Long hair creeps along the ends of a floor robot's sweeping roller into the bearings. I want a barrier at each end, so 200,000 a year.

The roller's end has a neck 9.4 mm in diameter and 2 mm long, behind a shoulder of 11.8 mm. A fixed face stands 0.2 mm beyond the neck's end. At one end of the roller that face has a bearing bore of 12.2 mm. At the other it has an open ring-shaped groove between 12 and 15 mm. Both must be covered. The neck turns at 1,000 rpm and has up to a few tenths of end play. The opening round it is 18 mm at the end with the bore and 19.6 mm at the end with the groove.

It must not brake the roller noticeably or score plastic, and it has to go on by hand without tools. The place is dry and dusty.

A soft ring can touch the fixed face without scoring it, and its fibres catch hair. Felt does both, and a steel-rule die cuts it from sheet in one stroke.

The bore is 9.1 mm, 0.3 mm under the neck, so the washer stretches on by hand, grips and turns with the roller. It rubs only lightly, on the fixed face.

At 2 mm thick it fills the neck from the shoulder to its end. That leaves the 0.2 mm gap to the fixed face, which the end play closes from time to time. A thicker ring would be squeezed all the time and load the motor.

The outside is 16 mm. That covers the 12.2 mm bore with about 2 mm to spare and the groove with 0.5 mm, and it stays at least 1 mm clear of the surrounding opening.

The model, in CadQuery:

```python
"""Felt washer."""

import cadquery as cq

FELT_D = 16
FELT_BORE = 9.1
FELT_T = 2

result = cq.Workplane("XY").circle(FELT_D / 2).circle(FELT_BORE / 2).extrude(FELT_T)
```
